We need the suction inlet of a robot vacuum: it takes dust from the floor and leads it up to the bin. The datum is the centre of its hole in the chassis; heights are from the floor.

- Chassis: underside at 9.5 mm, hole 17.8 long by 84.4 wide. Screws of 2.9 mm go up at 0.9 ahead, ±50 across, into pockets 9.3 wide whose roofs are at 11.
- Battery hatch: its edge is 11.3 ahead.
- Bin: its front wall is 10.5 behind at height 39.5, where its port of 50 by 12 is centred. A foam seal, 56 by 18 and 3 thick, goes between and should be squeezed to about 2.1.
- Rubber scraper: 80 long, 13.1 behind, with a T-shaped head 5 wide and 1.5 high and a neck of 1.4.

The robot crosses 10 mm edges, which rub along the part. Suction is about 800 Pa. 50,000 a year.

Dust needs a wide inlet at the floor and a narrower port at the bin, so the duct tapers. It opens 81 by 14 mm below and narrows in width toward the top, where its rear wall is still broad enough to back the whole seal. That wall stands 2.1 mm from the bin, which gives the squeeze asked for.

A plate 3 mm thick surrounds the opening and brings it down to 6.5 mm above the floor. Its front lip slopes at about 47°, so that edges should lift the robot instead of catching. The slope starts at the plate's upper front edge, against the chassis and 10.9 mm ahead of the datum, and runs to the lower edge, 8.1 mm ahead. At 40° to the same lower edge it would start 0.75 mm below the chassis, and the steep step above it could catch a square edge.

The scraper's head lies in a slot 5.2 wide that opens upward. Once the plate is screwed on, the chassis shuts the slot and the rubber needs no glue. The two screw heads are sunk 2.5 mm, clear of the floor.

It is one ABS moulding, its duct 1.6 mm thick in front and behind, drawn upright; a slide forms the port.

The part in CadQuery (millimetres):

```python
"""Mouth. Ahead is -x, and the centre of the chassis's hole is at x = -36.1, y = 0; z is the height from the floor."""

import math
import cadquery as cq

WALL = 2
DRAFT = 0.6
LARGE_HOLE = 3.1
SEAT_D, SEAT_DEPTH, CUP_D = 5.9, 2.5, 9  # sink the heads of the 2.9 screws in the underside
FLOOR_Z = 9.5
FLOOR_TOP = 12.5
MOUTH_X, MOUTH_HALF, MOUTH_Z, MOUTH_TOP, MOUTH_SCREW = (-44.8, -27.4), 42, 6.5, 50, (-37, 50)
SCRAPER_X, SCRAPER_L = -23, 80
PORT = (50, 12, 3)
SEAL = (56, 18, 6)
INLET_Z = 39.5


def slope(height, draft=DRAFT):
    return abs(height) * math.tan(math.radians(draft))


def posts(places, d, z0, z1):
    """Round bosses or cored holes, d across at z1 and wider toward z0."""
    return (
        cq.Workplane("XY", origin=(0, 0, z0))
        .pushPoints(places)
        .circle(d / 2 + slope(z1 - z0))
        .extrude(z1 - z0, taper=DRAFT)
    )


def mouth_chimney(inset, z0):
    top = MOUTH_TOP - inset * 2
    lean = inset + slope(top - FLOOR_Z)
    grow = slope(top - z0)
    foot, head = MOUTH_HALF - inset, SEAL[0] / 2 + 3 - inset
    outline = (
        cq.Workplane("YZ")
        .polyline([(-foot, z0), (foot, z0), (foot - 0.2, FLOOR_TOP), (head, top), (-head, top), (0.2 - foot, FLOOR_TOP)])
        .close()
        .extrude(-60)
    )
    return (
        cq.Workplane("XY", origin=((MOUTH_X[0] + MOUTH_X[1]) / 2, 0, z0))
        .rect(MOUTH_X[1] - MOUTH_X[0] - 2 * lean + 2 * grow, 100 + 2 * grow)
        .extrude(top - z0, taper=DRAFT)
        .intersect(outline)
    )


# the base narrows downward
base_x0, base_x1 = MOUTH_X[0] - 1.7, SCRAPER_X + 5
grow = slope(FLOOR_Z - MOUTH_Z, 10)
outline = (
    cq.Sketch()
    .rect(base_x1 - base_x0 + 2 * grow, 2 * (MOUTH_SCREW[1] + 5 + grow))
    .vertices()
    .fillet(4 + grow)
)
mouth = (
    cq.Workplane(cq.Plane(origin=((base_x0 + base_x1) / 2, 0, FLOOR_Z), xDir=(1, 0, 0), normal=(0, 0, -1)))
    .placeSketch(outline)
    .extrude(FLOOR_Z - MOUTH_Z, taper=10)
)

# its front lip rides over edges: it slopes right from the chassis, without a step
lip = (
    cq.Workplane("XZ")
    .polyline([
        (MOUTH_X[0] - 3, FLOOR_Z),
        (MOUTH_X[0] - 2.2, FLOOR_Z),
        (MOUTH_X[0] + 0.6, MOUTH_Z),
        (MOUTH_X[0] - 3, MOUTH_Z),
    ])
    .close()
    .extrude(60, both=True)
)
mouth = mouth.cut(lip)

mouth = mouth.union(mouth_chimney(0, FLOOR_Z)).cut(mouth_chimney(1.6, MOUTH_Z))

# an air port along x
port = (
    cq.Workplane("YZ", origin=(MOUTH_X[1] - 3, 0, INLET_Z))
    .rect(PORT[0], PORT[1])
    .extrude(3)
    .edges("|X")
    .fillet(PORT[2])
)
mouth = mouth.cut(port)

# the scraper's pocket and slot
scraper = cq.Workplane("XY", origin=(SCRAPER_X, 0, FLOOR_Z))
mouth = mouth.cut(scraper.rect(5.2, SCRAPER_L + 0.4).extrude(-1.5))
mouth = mouth.cut(scraper.rect(1.6, SCRAPER_L + 0.4).extrude(MOUTH_Z - FLOOR_Z))

# cups for screws that go in from below
screws = [(MOUTH_SCREW[0], -MOUTH_SCREW[1]), MOUTH_SCREW]
screw_holes = (
    cq.Workplane("XY", origin=(0, 0, MOUTH_Z))
    .pushPoints(screws)
    .circle(LARGE_HOLE / 2)
    .extrude(SEAT_DEPTH + WALL)
)
mouth = (
    mouth.union(posts(screws, CUP_D, MOUTH_Z + 1, MOUTH_Z + SEAT_DEPTH + WALL))
    .cut(posts(screws, SEAT_D, MOUTH_Z, MOUTH_Z + SEAT_DEPTH))
    .cut(screw_holes)
)

result = mouth
```
